Two of these, one at each end of a rope pulley's axle, let the pulley swing aside when a hoist's rope goes slack, and both ends must swing alike; that makes 400 a year. Each hangs from a 9.525 mm pivot rod, the datum, which has a 3 mm cross hole for each, and carries the 9.525 mm axle 61 mm below it. At one end a spring pulls with 20 N on a post with a 4.03 mm spigot, 82 mm below the pivot, and a switch lever at the axle's height must be fully pressed, its face then 14.3 mm beside the axle's rest position, when the axle has swung 4.3 mm.

Both arms must turn as one, so each is pinned to the pivot rod. That settles the thickness: in 9.53 mm plate the 3 mm cross hole leaves 3.3 mm of metal on either side.

The forces are small, so 5052 aluminium is enough. The outline is laser-cut, then the three seats are drilled and reamed, because a cut edge is too rough for a fit.

The arm is 16 mm wide, which leaves 3.2 mm beside the pivot's bore. At the axle it swells to a round boss of 20 mm. With the axle 4.3 mm over, the boss's edge is 14.3 mm from the rest position, where the lever is fully pressed, and being round it meets the lever alike at every angle.

The post's 4 mm hole grips its 4.03 mm spigot. Only one arm uses it, but with the hole in both, one piece serves either end.

CAD program (build123d, mm):

```python
"""Swing arm. Hangs along -y from its pivot; its boss strikes the slack switch."""

from build123d import *

SLAB = 9.53
CUT = Mode.SUBTRACT
X = Vector(1, 0, 0)
Y = Vector(0, 1, 0)


def on(point, axis, across=None):
    """The place at point whose z runs along axis."""
    return Plane(point, x_dir=across, z_dir=axis).location


def along_x(x, y=0, z=0):
    """The place at x, y, z whose own z runs along x, and its x and y along y and z."""
    return on((x, y, z), X, Y)


def rod(d, start, end, *places, mode=Mode.ADD):
    """A round from start to end along the z of each place."""
    with Locations(*(places or [(0, 0)])):
        with Locations((0, 0, (start + end) / 2)):
            Cylinder(d / 2, abs(end - start), mode=mode)


def bore(d, start, end, *places):
    rod(d, start, end, *places, mode=CUT)


ROPE = 5
PULLEY_ROOT = 40
AXLE_Y, AXLE_Z = -(PULLEY_ROOT + ROPE) / 2, 38
ROD_HOLE = 9.6
RODS = [(AXLE_Y, 99), (-40, 77)]  # two rods of the hoist, across and up; the first is this arm's pivot
ARM_W = 16
ARM_BOSS = 20
ARM_SEAT = 9.53
ARM_PIN = 3
ARM_L, ARM_TAIL = RODS[0][1] - AXLE_Z, 82  # from the pivot to the axle, and to the spring
POST_SPIGOT = (4.03, 4.5)

with BuildPart() as arm:
    with BuildSketch():
        SlotCenterPoint((0, -ARM_TAIL / 2), (0, 0), ARM_W)
        with Locations((0, -ARM_L)):
            Circle(ARM_BOSS / 2)
    extrude(amount=SLAB)
    for d, reach in ((ARM_SEAT, 0), (ROD_HOLE, ARM_L), (round(POST_SPIGOT[0]), ARM_TAIL)):
        bore(d, 0, SLAB, (0, -reach))
    bore(ARM_PIN, -ARM_W, ARM_W, along_x(0, 0, SLAB / 2))

result = arm.part
```
